Design the cover of a small salt-water cell, 100,000 a year. A child opens it with a fingernail to renew the metal plate, and drips brine in while it's shut.

Datum: the plate's top face at its centre, y to the rear. The cover presses the plate down. The tray round it is 20.3 mm wide inside, y = -14.7 to 9.2, with its rim at z = 1.45. Its side walls spring and carry 4 mm long catches at y = 0, whose tips are 19.5 mm apart at z = 0.9 to 1.0. Corner guides 1.9 mm long stand outside x = ±9.65 at y = ±8.2 (rear one on the -x side only), and a 12 mm wide stop at y = -9.15 to -10.25, all up to z = 0.85. The front wall has a 5.8 mm wide notch down to z = -0.25.

Two metal springs enter from behind at x = ±4.2, up to z = 2.55 and forward to y = 3.6. Fingers shouldn't reach them. The cell slides between lips 18.5 mm apart, with their undersides at z = 1.7, until it meets a wall at y = 10.3 that rises to z = 3.35.

The lid has to press, latch, open and still let things in. The base is a 20 mm wide plate, 1.45 mm thick, that fills the tray to its rim. Rebates in its sides take the catches, which hold it by 0.25 mm each. Notches clear the guides and place the lid.

In front the plate rises into a crown, hollowed underneath for the tray's stop. A tongue runs out over the tray's notch and leaves 0.8 mm for a fingernail.

At the rear the plate is cut away for the springs, and two hoods cover them, with roofs 1.0 mm thick at the sides and 1.4 mm in the middle. The hoods stand 1.6 mm apart, and brine dripped between them lands on the fabric. The raised parts stay between the lips. Two shallow bowed grooves give the thumb a grip.

ABS stands the brine. Injection moulding makes it in one piece: the core rises under hoods, tongue and crown, so no slides are needed. The outer side of each hood's foot runs into the plate, at x = ±7.65 from y = 2.9 to 4.0. Left apart, the two would have a slit less than 0.1 mm wide between them, and steel that thin won't last in a mould.

The part in CadQuery (millimetres):

```python
"""Lid. The program's z = 4.35 (LID_Z) is the brief's z = 0; x and y are the same."""

from math import cos, radians, sin, sqrt, tan
import cadquery as cq

DRAFT = 1  # degrees, on the hoods; the crown's pocket has five times as much, the plate's low edges none
SEAM = 0.3  # radius of broken edges
FLOOR_T = 1.5
BACK_Y = 10.3
LIP_X = 9.3
TRAY_W = 22.5
TRAY_FRONT = -15.8
TRAY_Z = 5.8
TRAY_WALL = 1.1
NOTCH_Z = 4.1
NAIL_GAP = 0.8
BED_RIB_H = 0.5
CATCH, CATCH_L, CATCH_Z, CATCH_ANGLE = 0.25, 4, 5.25, 60  # a catch in each side wall holds the lid down
SHEET_W = 19
SHEET_L = 18
SHEET_PLAY = 0.15
GUIDE_L = 1.9
GUIDES = [(s, end * (SHEET_L / 2 + SHEET_PLAY - GUIDE_L / 2)) for s, end in ((-1, -1), (-1, 1), (1, -1))]
CATHODE_T = 0.4
FABRIC_T = 0.5
FABRIC_SQUEEZE = 0.15
ANODE_T = 0.5
BED_Z = FLOOR_T + TRAY_WALL + BED_RIB_H
FABRIC_Z = BED_Z + CATHODE_T
ANODE_Z = FABRIC_Z + FABRIC_T - FABRIC_SQUEEZE
LID_Z = ANODE_Z + ANODE_T
LID_W, LID_FRONT, LID_PLAY = 20, -13, 0.2
CROWN_W, CROWN_EDGE_Z, CROWN_Z, CROWN_REAR, CROWN_RAMP = 15.6, 6.7, 7.3, -8.2, 2.6
CROWN_POCKET, CROWN_POCKET_Y = (13.4, 3.1), -10.45  # it takes the tray's stop
TONGUE_W, TONGUE_ROOT_W, TONGUE_Z, TONGUE_SLOPE, TONGUE_CORNER = 5.2, 10.4, 5.7, 20, 0.8
LID_GROOVE, LID_GROOVE_DEEP, LID_GROOVE_BOW, LID_GROOVES_Y = (15.2, 0.8), 0.3, 1.2, (-2.6, 1.4)
CONTACT_X = 4.2
HOOD_W, HOOD_FOOT, HOOD_KNEE, HOOD_REAR = 6.7, 2.6, 5.4, 12.4
HOOD_Z, HOOD_CROWN, HOOD_RISE, HOOD_T = 8.6, 0.4, 4, 1.0


def block(x, y, z0, z1, size, taper=0, corner=0):
    """An upright block from z0 to z1, centred on x, y, that narrows toward z1 by the taper."""
    plan = cq.Sketch().rect(*size)
    if corner:
        plan = plan.vertices().fillet(corner)
    return cq.Workplane("XY", origin=(x, y, z0)).placeSketch(plan).extrude(z1 - z0, taper=taper)


def bar(plane, points, start, end):
    """A polygon on the plane, drawn out along its normal from start to end."""
    return cq.Workplane(plane).workplane(offset=start).polyline(points).close().extrude(end - start)


def mirrored(half):
    """The closed outline of which half gives the right side."""
    return [*half, *[(-u, v) for u, v in reversed(half)]]


def catch(side, play):
    """The rebate in the lid for a catch of the tray, with a ramp below."""
    tip, root, slope = LID_W / 2 - CATCH, TRAY_W / 2 - TRAY_WALL / 2, tan(radians(CATCH_ANGLE))
    top = [(tip - play, TRAY_Z), (root, TRAY_Z)]
    outline = [(tip - play, CATCH_Z + play * slope), *top, (root, CATCH_Z - (root - tip) * slope)]
    return bar("XZ", [(side * u, v) for u, v in outline], -CATCH_L / 2 - play, CATCH_L / 2 + play)


def hood_plan(side):
    """All that lies within a hood's outline."""
    plan = cq.Sketch().rect(HOOD_W + 0.1, HOOD_REAR - HOOD_FOOT + 1).vertices(">Y").fillet(HOOD_W / 4)
    return (
        cq.Workplane("XY", origin=(side * CONTACT_X, (HOOD_FOOT - 1 + HOOD_REAR) / 2, LID_Z))
        .placeSketch(plan)
        .extrude(HOOD_Z + 2 - LID_Z, taper=DRAFT)
    )


def hood_room():
    """What lies under the hoods' risers and roofs."""
    run = (HOOD_KNEE - HOOD_FOOT) / (HOOD_Z - TRAY_Z)
    y = lambda z: HOOD_FOOT + (z - TRAY_Z) * run + HOOD_T * sqrt(1 + run**2)
    knee, rear = HOOD_Z - HOOD_T, HOOD_REAR + 1
    roof = knee + (rear - y(knee)) * tan(radians(HOOD_RISE))
    return bar("YZ", [(y(LID_Z), LID_Z), (rear, LID_Z), (rear, roof), (y(knee), knee)], -LID_W, LID_W)


def hood(side):
    """A crowned tongue that rises from the lid and roofs a contact."""
    x, half = side * CONTACT_X, HOOD_W / 2 + 0.1
    roof_plane = cq.Plane(
        origin=(x, HOOD_KNEE, HOOD_Z),
        xDir=(1, 0, 0),
        normal=(0, -cos(radians(HOOD_RISE)), -sin(radians(HOOD_RISE))),
    )
    riser_plane = cq.Plane(
        origin=(0, HOOD_FOOT, TRAY_Z),
        xDir=(1, 0, 0),
        normal=(0, HOOD_Z - TRAY_Z, HOOD_FOOT - HOOD_KNEE),
    )
    behind_riser = cq.Workplane(riser_plane).rect(4 * LID_W, 4 * LID_W).extrude(2 * LID_W)
    # The foot's outer side runs into the plate: a slit between them would be too thin for mould steel
    foot = block(
        side * (CONTACT_X + HOOD_W / 2),
        (HOOD_FOOT + HOOD_KNEE) / 2,
        LID_Z,
        TRAY_Z,
        (2 * SEAM, HOOD_KNEE - HOOD_FOOT - SEAM),
    )
    return (
        cq.Workplane(roof_plane)
        .workplane(offset=-HOOD_REAR)
        .polyline(mirrored([(half, 0), (half, -HOOD_Z)]))
        .threePointArc((0, HOOD_CROWN), (half, 0))
        .close()
        .extrude(2 * HOOD_REAR)
        .intersect(behind_riser)
        .intersect(hood_plan(side))
        .edges()
        .filter(lambda e: e.Center().z > HOOD_Z - 0.1 or (e.Center().z > TRAY_Z and e.Center().y < HOOD_KNEE))
        .fillet(SEAM)
        .union(foot)
        .cut(hood_room())
    )


def nail_room():
    """The slot under the tongue, where a fingernail lifts the lid."""
    section = [
        (TRAY_FRONT - 1, LID_Z),
        (LID_FRONT, LID_Z),
        (LID_FRONT - NAIL_GAP / 2, NOTCH_Z + NAIL_GAP),
        (TRAY_FRONT - 1, NOTCH_Z + NAIL_GAP),
    ]
    return bar("YZ", section, -CROWN_W / 2, CROWN_W / 2)


def crown():
    """The raised front of the lid, which runs out in a tongue over the tray's notch."""
    tip = TRAY_FRONT + 0.1
    section = (
        cq.Workplane("XZ")
        .workplane(offset=-CROWN_REAR - CROWN_RAMP)
        .polyline(mirrored([(CROWN_W / 2, CROWN_EDGE_Z), (LIP_X - SEAM, TRAY_Z - 0.1), (LIP_X - SEAM, LID_Z)]))
        .threePointArc((0, CROWN_Z), (CROWN_W / 2, CROWN_EDGE_Z))
        .close()
        .extrude(CROWN_REAR + CROWN_RAMP - tip)
        .edges("|Y")
        .edges(">Z")
        .fillet(2)
    )

    peak = tip + (CROWN_Z + 0.2 - TONGUE_Z) / tan(radians(TONGUE_SLOPE))
    top = [(CROWN_REAR + CROWN_RAMP, TRAY_Z - 0.2), (CROWN_REAR, CROWN_Z + 0.2), (peak, CROWN_Z + 0.2)]
    profile = (
        bar("YZ", [(tip, 0), (CROWN_REAR + CROWN_RAMP, 0), *top, (tip, TONGUE_Z)], -LID_W, LID_W)
        .edges("|X")
        .edges(">Z")
        .fillet(CROWN_RAMP)
        .edges("|X")
        .edges("<Y")
        .edges(">Z")
        .fillet(SEAM + 0.1)
    )

    half = [
        (TONGUE_W / 2, tip - 0.1),
        (TONGUE_W / 2, TRAY_FRONT + TRAY_WALL + 0.4),
        (TONGUE_ROOT_W / 2, LID_FRONT),
        (CROWN_W, LID_FRONT),
        (CROWN_W, 0),
    ]
    plan = (
        bar("XY", mirrored(half), 0, HOOD_Z)
        .edges("|Z")
        .filter(lambda e: abs(e.Center().x) < CROWN_W / 2)
        .fillet(TONGUE_CORNER)
    )
    return section.intersect(profile).intersect(plan).cut(nail_room())


def crown_pocket():
    return block(0, CROWN_POCKET_Y, LID_Z, TRAY_Z - SEAM, CROWN_POCKET, 5 * DRAFT, 0.8)


def groove(y):
    """A bowed groove with round ends, its ends' centres at y."""
    end, r = LID_GROOVE[0] / 2, LID_GROOVE[1] / 2
    radius = (end**2 + LID_GROOVE_BOW**2) / (2 * LID_GROOVE_BOW)
    dx, dy = r * end / radius, r * (LID_GROOVE_BOW / radius - 1)  # from the end's centre to the outer arc
    return (
        cq.Workplane("XY", origin=(0, y, TRAY_Z))
        .moveTo(-end - dx, dy)
        .threePointArc((0, -LID_GROOVE_BOW - r), (end + dx, dy))
        .threePointArc((end - dy, dx), (end - dx, -dy))
        .threePointArc((0, -LID_GROOVE_BOW + r), (-end + dx, -dy))
        .threePointArc((-end + dy, dx), (-end - dx, dy))
        .close()
        .extrude(-LID_GROOVE_DEEP)
    )


rear, notch = BACK_Y - TRAY_WALL - LID_PLAY, CONTACT_X + HOOD_W / 2 + 0.1
lid = block(0, (LID_FRONT + rear) / 2, LID_Z, TRAY_Z, (LID_W, rear - LID_FRONT), corner=SEAM)
lid = lid.cut(block(0, HOOD_FOOT + SEAM + SHEET_L / 2, LID_Z, HOOD_Z, (2 * notch, SHEET_L)))
# Notches round the tray's guides place the lid, and leave it free to tip up about its rear edge
for s, y in GUIDES:
    lid = lid.cut(block(s * (SHEET_W / 2 + 1), y, LID_Z, TRAY_Z, (2, GUIDE_L + 2 * LID_PLAY)))
for s in (-1, 1):
    lid = lid.union(hood(s)).cut(catch(s, LID_PLAY))
lid = lid.union(crown()).cut(crown_pocket())
# Two bowed grooves give the thumb a grip
for y in LID_GROOVES_Y:
    lid = lid.cut(groove(y))

result = lid
```
